Both cheeks of a robot's wrist are open on the outside and need covers. One design should fit either side; that makes 600 a year.

Datum is the wrist's bending axis on the cheek's flat face. The face runs from 49 ahead to 213 behind, 116 high, symmetrical about its centre line, with corners rounded to a radius of 29 in front and 47 behind. The openings in it stay about 9 inside its edge. M4 threads, 10 deep, stand in pairs above and below that line: 24 ahead at ±39, 50 behind at ±50, 118 behind at ±50, and 174 behind at ±32.

Under one cover two belt pulleys turn, 11 mm proud of the face, near the centre line. Under the other lie plugs and cables, up to 12.5 mm proud.

The wrist enters machine doors, so a cover may stand out by 20 mm at most. Coolant and swarf hit it.

The taller contents set the depth. Cables stand 12.5 mm proud, so I leave 14 mm inside, put a 4 mm roof over that and arrive at 18, within the 20 allowed. The pulleys then run with 3 mm to spare.

The outline is symmetrical about the centre line, so the same casting fits left and right. It is 114 high and stays 1 mm inside the cheek's edge. The rim is 7 mm wide, for liquid sealant. At the rear the top runs down in a ramp and the edges are rounded, so it slides past a door frame instead of catching.

Eight bosses take M4 screws. Their heads sit in Ø8 recesses, 8 mm above the joint, below the surface.

The two front bosses stand close to the wall. Left free, they would have sand between boss and wall only 2.5 mm thick at the joint and about 1 mm thick 9 mm further in, and it would break off in the mould. So a web joins each of these two to the wall, from the roof down to the joint. It is 14 mm wide at the roof and 13 at the joint, so that the pattern draws out of the sand.

At 600 a year a sand pattern is cheap and A356 keeps the wrist light. Only the joint is faced and the holes drilled; then it is painted.

The model, in FreeCAD:

```python
"""Side cover."""

import math
import FreeCAD as App
import Part
from FreeCAD import Vector

ZP = Vector(0, 0, 1)
STOCK = 3  # on cast faces that are machined
CLEAR = {3: 3.4, 4: 4.5, 5: 5.5, 6: 6.6, 8: 9, 10: 11, 12: 13.5, 14: 15.5}


def rounded(points, radii):
    """A closed wire through points, with an arc of its own radius at each."""
    arcs = []
    for i, (point, radius) in enumerate(zip(points, radii)):
        back = (points[i - 1] - point).normalize()
        ahead = (points[(i + 1) % len(points)] - point).normalize()
        half = back.getAngle(ahead) / 2
        reach = radius / math.tan(half)
        middle = point + (back + ahead).normalize() * (radius / math.sin(half) - radius)
        arcs.append((point + back * reach, middle, point + ahead * reach))
    edges = []
    for i, arc in enumerate(arcs):
        edges.append(Part.Arc(*arc).toShape())
        edges.append(Part.LineSegment(arc[2], arcs[(i + 1) % len(arcs)][0]).toShape())
    return Part.Wire(edges)


def mirrored(half):
    """A closed outline from its half on one side of the first axis."""
    return [*half, *[(a, -b) for a, b in reversed(half) if b]]


FORK_HALF = 57
COVER_REAR, COVER_FRONT, COVER_HIGH, COVER_RAMP = -212, 48, 18, 20
COVER_SPOTS = [(x, side * z) for x, z in ((-174, 32), (-118, 50), (-50, 50), (24, 39)) for side in (-1, 1)]


def cover_outline(grow=0.0, short=0.0):
    """The outline that the cheeks and their covers share: a blunt front and a round tail."""
    points = mirrored([
        (COVER_FRONT + grow, 0),
        (COVER_FRONT - 1.5 + grow, FORK_HALF + grow),
        (COVER_REAR + 3 + short - grow, FORK_HALF + grow),
        (COVER_REAR + short - grow, 0),
    ])
    front, rear = 28 + grow, 46 + grow
    return rounded([Vector(x, y, 0) for x, y in points], [150, front, rear, 150, rear, front])


COVER_HEAD_Z = 8  # both cheeks take the same cover


def side_cover_form(grow=0, high=COVER_HIGH, radius=10, rim=-STOCK):
    """A flat dome with a rounded edge, which runs out in a ramp at the tail."""
    wall = [(z, grow - 0.7 * z / (high - radius)) for z in (rim, 0, (high - radius) / 2)]
    steps = [*wall, *[(high - radius + radius * math.sin(t) / math.sin(math.radians(84)), grow - 0.7 - 1.2 * radius * (1 - math.cos(t))) for t in map(math.radians, (0, 22, 44, 66, 84))]]
    wires = [cover_outline(g, COVER_RAMP * max(z, 0) / COVER_HIGH).translated(Vector(0, 0, z)) for z, g in steps]
    return Part.makeLoft(wires, True, False, False, 8)


def side_cover_room():
    room = side_cover_form(-7, COVER_HIGH - 4, 5, -STOCK - 1)
    high = COVER_HIGH + STOCK + 1
    for x, y in COVER_SPOTS:
        base = Vector(x, y, -STOCK - 2)
        boss = Part.makeCone(7, 8.5, high, base)
        room = room.cut(boss.rotated(base, ZP, math.copysign(90, y)))  # the seam faces the wall
    for x, y in COVER_SPOTS[-2:]:  # webs from the front bosses to the wall, where the sand between would be too thin; they have draft
        out = math.copysign(2, y)
        along = Vector(1, out, 0).normalize()
        across = ZP.cross(along)
        start = Vector(x + 3.6, y + 3.6 * out, -STOCK - 2) - along * 8
        top = start + ZP * high
        foot_half = 13 / 2
        top_half = foot_half + high * math.tan(math.radians(1.5))
        section = Part.makePolygon([
            start - across * foot_half,
            start + across * foot_half,
            top + across * top_half,
            top - across * top_half,
            start - across * foot_half,
        ])
        room = room.cut(Part.Face(section).extrude(along * 16))
    return room


cover = side_cover_form().cut(side_cover_room())

# joint face
cover = cover.cut(Part.makeBox(300, 150, 2 * STOCK, Vector(-82 - 150, -75, -2 * STOCK)))

for x, y in COVER_SPOTS:
    # screw holes
    cover = cover.cut(Part.makeCylinder(CLEAR[4] / 2, COVER_HIGH + 1, Vector(x, y, 0)))
    # screw recesses
    cover = cover.cut(Part.makeCylinder(8 / 2, COVER_HIGH - COVER_HEAD_Z, Vector(x, y, COVER_HEAD_Z)))

result = cover
Part.show(result)
```
